Each suction cup on our gripper sits on a plunger with a round body of 10 mm nominal diameter. This part holds that body beside an 18 mm wide bar, with its axis square to the bar's top face.

The user sets the axis anywhere from 25 to 50 mm from the bar's centre line, and slides the body up and down in its hold. Two M4 × 10 screws, 8 mm apart along the bar's centre line, fix the part to the bar. They pass a washer plate 15 × 12 × 1.5 mm and enter a nut whose thread lies 0.3 to 5.3 mm below the bar's top face. The groove's floor is at 5.8 mm.

A crash pushes the plunger with 50 N along its axis, towards the bar's side of the gripper. The body must not slip. Neighbouring plungers may stand 30 mm apart along the bar. Hand keys only. 2000 a year.

One pair of screws can fix the part and set its reach if they run in slots. Two slots 4.5 mm wide, at 8 mm pitch, let the axis stand 21 to 56 mm from the bar's centre line.

The tongue is 16 mm wide and 4 mm thick, so the screws fill 4.2 mm of the nut. The slots leave 7 mm of width. At full reach the bar's edge is 47 mm from the load: 50 × 47 / (7 × 4² / 6) = 126 MPa, about half the yield of 6061-T6.

The head is 7 mm thick for a longer grip. Its lower 3 mm hang beside the bar and stop the arm at its shortest reach. The 10 mm bore is reamed and slit on one side. An M3 screw along the tongue closes it with about 1000 N, enough for 200 N of hold at a friction of 0.1. The head is 20 mm wide, so neighbours fit.

It is milled from bar, tumbled and anodised.

The model, in OpenSCAD:

```openscad
// Bracket. The origin is on the bore's axis, at the part's upper face; the bar's top face is at z = -4. X runs along the bar, and the tongue points to -Y.

$fn = 96;
eps = 0.01;

M3 = 3;
TAP_DRILL_M3 = 2.5;
CLEARANCE_M3 = 3.4;
CLEARANCE_M4 = 4.5;
LEAD_IN = 0.3;
EDGE_BREAK = 0.3;
BRACKET_W = 16;
BRACKET_L = 61;
BRACKET_T = 4;
BRACKET_R = 0.5;
CLAMP_D = 10;
CLAMP_T = 7;
CLAMP_BACK = 12;
EAR_X = 12;
EAR_BACK = 9.5;
EAR_ROOT_R = 2.5;
SLIT_Y = 3;
SLIT_W = 1;
PINCH_X = 8;
PINCH_TAP = 13.5;  // depths
PINCH_DRILL = 15.5;
TWIN_PITCH = 8;
TWIN_NEAR = 16;
TWIN_FAR = 56;
DRILL_POINT = 118;  // degrees

// A blind hole with the drill's point, going down from z = 0.
module drilled(d, depth) {
    point = d / 2 / tan(DRILL_POINT / 2);
    rotate_extrude()
        polygon([[0, -depth - point], [d / 2, -depth], [d / 2, eps], [0, eps]]);
}

// Corners [x, y, radius], clockwise from the tongue's end.
half = BRACKET_W / 2;
bracket_outline = [
    [-half, -BRACKET_L, BRACKET_R],
    [-half, half, half],
    [EAR_X, half, BRACKET_R],
    [EAR_X, -EAR_BACK, BRACKET_R],
    [half, -CLAMP_BACK, EAR_ROOT_R],
    [half, -BRACKET_L, BRACKET_R]
];

// Outward normal of the edge from a to b, on a clockwise outline.
function normal(a, b) = [a.y - b.y, b.x - a.x] / norm([b.x - a.x, b.y - a.y]);

// The outline with its corners rounded, moved inwards by inset, at height z.
function rounded(corners, inset, z) = let (n = len(corners), steps = $fn / 4) [
    for (i = [0 : n - 1])
        let (
            p = corners[i],
            n1 = normal(corners[(i + n - 1) % n], p),
            n2 = normal(p, corners[(i + 1) % n]),
            turn = atan2(n1.x * n2.y - n1.y * n2.x, n1 * n2),
            r = turn < 0 ? p[2] : -p[2],  // negative in an inner corner
            centre = [p.x, p.y] - r * (n1 + n2) / (1 + n1 * n2),
            start = atan2(n1.y, n1.x)
        )
        for (k = [0 : steps])
            let (a = start + turn * k / steps)
            [centre.x + (r - inset) * cos(a), centre.y + (r - inset) * sin(a), z]
];

// The full-height plate, with its upper edge chamfered.
module blank() {
    bottom = rounded(bracket_outline, 0, -CLAMP_T);
    edge = rounded(bracket_outline, 0, -EDGE_BREAK);
    top = rounded(bracket_outline, EDGE_BREAK, 0);
    n = len(bottom);
    polyhedron(
        points = concat(bottom, edge, top),
        faces = concat(
            [[for (i = [n - 1 : -1 : 0]) i]],
            [for (k = [0, n], i = [0 : n - 1])
                let (j = (i + 1) % n) [k + i, k + j, k + n + j, k + n + i]],
            [[for (i = [0 : n - 1]) 2 * n + i]]
        ),
        convexity = 4
    );
}

module twin_slots() {
    for (x = [-TWIN_PITCH / 2, TWIN_PITCH / 2])
        hull()
            for (y = [-TWIN_NEAR, -TWIN_FAR])
                translate([x, y, -CLAMP_T - eps])
                    cylinder(d = CLEARANCE_M4, h = CLAMP_T + 2 * eps);
}

module bore() {
    translate([0, 0, -CLAMP_T - eps])
        cylinder(d = CLAMP_D, h = CLAMP_T + 2 * eps);
    translate([0, 0, -LEAD_IN])
        cylinder(r1 = CLAMP_D / 2, r2 = CLAMP_D / 2 + LEAD_IN + eps, h = LEAD_IN + eps);
}

module pinch() {
    translate([PINCH_X, BRACKET_W / 2, -CLAMP_T / 2])
        rotate([-90, 0, 0]) {
            drilled(TAP_DRILL_M3, PINCH_DRILL);
            translate([0, 0, -PINCH_TAP])
                cylinder(d = M3, h = PINCH_TAP + eps);
            translate([0, 0, -(BRACKET_W / 2 - SLIT_Y)])
                cylinder(d = CLEARANCE_M3, h = BRACKET_W / 2 - SLIT_Y + eps);
        }
}

difference() {
    blank();
    twin_slots();
    // the tongue is thinner than the clamp
    translate([-EAR_X, -CLAMP_BACK - BRACKET_L, -BRACKET_T - CLAMP_T])
        cube([2 * EAR_X, BRACKET_L, CLAMP_T]);
    bore();
    translate([0, SLIT_Y - SLIT_W / 2, -CLAMP_T - eps])
        cube([EAR_X + eps, SLIT_W, CLAMP_T + 2 * eps]);
    pinch();
}
```
